- Wear piece between a gripper's metal pushing finger and the plastic rim of an egg tray.
- Datum: the middle of the pad's place on the finger. The finger there is a bar 15 mm wide, with two M5 threads at ±22 mm along it, 12.7 mm deep.
- The push is sideways, across the bar's width, with up to 147 N. The tray meets the last 15 mm or so at the bar's tip, which lies 30 mm from the datum.
- The metal must not touch the tray, and the screws must not stand out.
- Room: 20 mm across, 14 mm high on the bar.
- Dusty, wiped with mild disinfectant; replaced when worn.
- 400 a year, plus spares.

Because the push is sideways, the pad works with its long side, not its front. It's 17 mm wide on a 15 mm bar, so it stands 1 mm proud on each side and keeps the metal off the tray. Being symmetrical, it can be turned round when one side is worn.

It is 60 mm long, which reaches the bar's tip and leaves room for both screws, and 12 mm high. The corners have a 4 mm radius and the front edges a 2 mm chamfer, so that they don't cut into the rim. The long back edges stand 1 mm proud of the bar and lie against the rim too, and left sharp they would cut into it, so the back has a 0.5 mm chamfer all round.

The screw heads sink into counterbores 10 mm wide and 5 mm deep, flush with the front. Under them 7 mm of material is left, beside them 3.5 mm, and towards the pad's ends 3 mm. At the very front the chamfer thins these walls to 1.5 mm and 1 mm.

Acetal slides on the tray without marking it and isn't harmed by mild disinfectant. A block this simple is milled from plate.

CAD program (CadQuery, mm):

```python
"""Pusher pad."""

import cadquery as cq

CLEARANCE = {3: 3.4, 4: 4.5, 5: 5.5, 6: 6.6, 8: 9, 10: 11, 12: 13.5, 16: 17.5, 20: 22, 24: 25}
COUNTERBORE = {5: 10, 6: 11, 8: 14, 10: 17.5}

BAR_CORNER = 4
BAR_CHAMFER = 2
BACK_CHAMFER = 0.5  # the long back edges overhang the finger and meet the rim too
PAD_SIZE = (17, 60, 12)
PAD_BOLTS = [(0, -22), (0, 22)]
PAD_SINK = 5

result = (
    cq.Workplane("XY")
    .box(*PAD_SIZE, centered=(True, True, False))
    .edges("|Z")
    .fillet(BAR_CORNER)
    .faces(">Z")
    .edges()
    .chamfer(BAR_CHAMFER)
    .faces("<Z")
    .edges()
    .chamfer(BACK_CHAMFER)
    .faces(">Z")
    .workplane(origin=(0, 0, PAD_SIZE[2]))
    .pushPoints(PAD_BOLTS)
    .cboreHole(CLEARANCE[5], COUNTERBORE[5], PAD_SINK)
)
```
